A formed ASA cover, 1.2 mm thick, is held down by M4 thumb screws with 16 mm knobs, each on a thin ear 20 mm wide that would bend before its gasket is squeezed. Design the stiffener that stands on the ear and against the wall above it: the screw's axis is 22.2 mm out from the wall's foot, the wall leans 10° inward and is about 92 mm high, and the screw pulls with 18 N. It lives outdoors, and fingers must still get round the knob. The yearly need is 320.

The ear needs a thicker foot and something tall to hold it. The foot is 4 mm thick and 18 mm wide, just inside the ear's outline, with a 4.5 mm hole for the screw. A back plate, 14 mm wide, 82 mm high and 1.6 mm thick, spreads the pull up the wall instead of denting it at one spot.

A single 2 mm web joins the two. It is 10 mm deep at the foot and tapers towards the top, so it ends about 12.8 mm short of the screw's axis and leaves the knob free. There the foot sees 18 N × 12.8 mm over 48 mm³, or 4.8 MPa, which a print bears even across its layers.

Printing in ASA lets it be solvent-welded to a cover of the same plastic. Both back and foot are welded: the screw tips the back away from the wall, and with the foot alone welded the thin ear would still bend. It is printed lying on its back; the foot then rises only 10° off upright and needs no support.

The part in build123d (millimetres):

```python
"""Hood gusset. Its back lies on z = 0, against the hood's wall; the foot leans out from it, on the ear. Both are solvent-welded."""

import math
from build123d import *

def sin(a):
    return math.sin(math.radians(a))


def cos(a):
    return math.cos(math.radians(a))


def tan(a):
    return math.tan(math.radians(a))


CLEAR = {3: 3.4, 4: 4.5, 5: 5.5}  # clearance holes, ISO 273 medium
PLATE_T, PLATE_GAP, LOWER_TOP = 1.5, 70, 4
UPPER_Z = LOWER_TOP + PLATE_GAP
UPPER_TOP = UPPER_Z + PLATE_T
POST_L = 40
HOOD_POSTS = [(s * 188, y) for y in (-88, 128) for s in (1, -1)]
SKIN = 1.2
DECK_Z = UPPER_TOP + POST_L + SKIN
HOOD_STOP = (8, 4, 4)
HOOD_Z = DECK_Z + HOOD_STOP[2]
HOOD_FOOT = [(166, 253), (106, 307)]  # the corners of one quarter; the tail end mirrors the front
HOOD_LEAN = (10, 6, 3)  # side, corner facet, end
GUSSET_FOOT, GUSSET_BACK, GUSSET_WEB = (18, 4), (14, 82, 1.6), (2, 10)  # on each ear, and up the wall to the roof: the ear gives 0.4 under its screw
GUSSET_WALL = Plane((HOOD_FOOT[0][0] - SKIN * tan(HOOD_LEAN[0]), 0, HOOD_Z + SKIN), x_dir=(0, 1, 0), z_dir=(cos(HOOD_LEAN[0]), 0, sin(HOOD_LEAN[0])))

(width, thick), (back, high, skin), (web, deep) = GUSSET_FOOT, GUSSET_BACK, GUSSET_WEB
ear, reach = Plane.XZ.rotated((180 + HOOD_LEAN[0], 0, 0)), HOOD_POSTS[0][0] - GUSSET_WALL.origin.X
with BuildPart() as gusset:
    Box(back, high, skin, align=(Align.CENTER, Align.MIN, Align.MIN))
    with BuildSketch(Plane.YZ):
        Polygon((0, 0), (high, 0), (high, 2 * skin), (thick, deep), (0, deep), align=None)
    extrude(amount=web / 2, both=True)
    with BuildSketch(ear):
        SlotCenterToCenter(2 * reach, width, rotation=90)
        with Locations((0, -reach)):
            Circle(CLEAR[4] / 2, mode=Mode.SUBTRACT)
    extrude(amount=thick)
    split(bisect_by=Plane.XY, keep=Keep.TOP)
    split(bisect_by=ear, keep=Keep.TOP)

result = gusset.part
```
